To notice a stair, a robot has four laser switches that look down at the floor just outside its cover. Please design their mount; the yearly need is 80.

The cover's wall is upright, flat and 1.5 mm thick. Measure inward from its outside and up from the sensor's window, which is 96 mm above the floor and 19 mm in. The beam must lean outward by 14° from the vertical, so that the spot falls 5 mm outside the wall.

The sensor is a block 31 wide, 20 high and 11 thick, with its window in the middle of the lower face. Two 3.2 mm holes run through its thickness, 12.7 mm to each side and 8 mm above the window's face. It weighs 20 g.

The wall starts to curve 18 mm to one side of the sensor's middle. A floor plate lies 4 mm below the window; the beam passes through a slot in it, 31 mm long along the wall and 9 mm wide, with its middle 17.5 mm in. No fasteners may show outside.

The mount's one task is an angle, so it is a solid wedge between wall and sensor. I print it in PA12: the 14° is built in, and nobody has to adjust it.

Its back is flat and bonded to the wall over a 0.1 mm glue line, which leaves the outside clean. The wedge is 34 mm wide, 1.5 mm more than the sensor on each side, and stays 1 mm short of where the wall curves. It is 18 mm high. The seat lies 5.5 mm, half the sensor's thickness, outside the beam; the wedge is therefore about 12 mm thick at the bottom and 16 at the top.

Two 2.3 mm holes, 9 mm deep and square to the seat, take 2.9 × 19 tapping screws. After 11 mm of sensor these bite 8 mm and end well inside the wedge.

CAD program (CadQuery, mm):

```python
"""Floor sensor holder. x runs along the wall, y up from the sensor's window, z inward from the wall's outside."""

import cadquery as cq

COVER_T = 1.5
SPOT_TILT = 14
SPOT_SENSOR = (31, 20, 11)
SPOT_IN = 19
SPOT_SCREWS = [(-12.7, 8), (12.7, 8)]
GLUE = 0.1  # bond line
SPOT_SEAT = cq.Plane(cq.Location((0, 0, SPOT_IN), (SPOT_TILT, 0, 0)))  # the sensor's window on its holder; it looks along -y


def sensor_seat(body, place):
    """Cuts the body to a wedge, on which the sensor lies at that place."""
    seat = cq.Workplane(place).workplane(offset=-SPOT_SENSOR[2] / 2)
    above = seat.rect(100, 100).extrude(50)
    screws = seat.pushPoints(SPOT_SCREWS).circle(2.3 / 2).extrude(-9)
    return body.cut(above).cut(screws)


half = SPOT_SENSOR[0] / 2 + 1.5
holder = (
    cq.Workplane("XY", origin=(0, 0, COVER_T + GLUE))
    .box(2 * half, SPOT_SENSOR[1] - 2, 2 * SPOT_IN - COVER_T - GLUE, centered=(True, False, False))
    .edges("|Z")
    .fillet(3)
)

result = sensor_seat(holder, SPOT_SEAT)
```
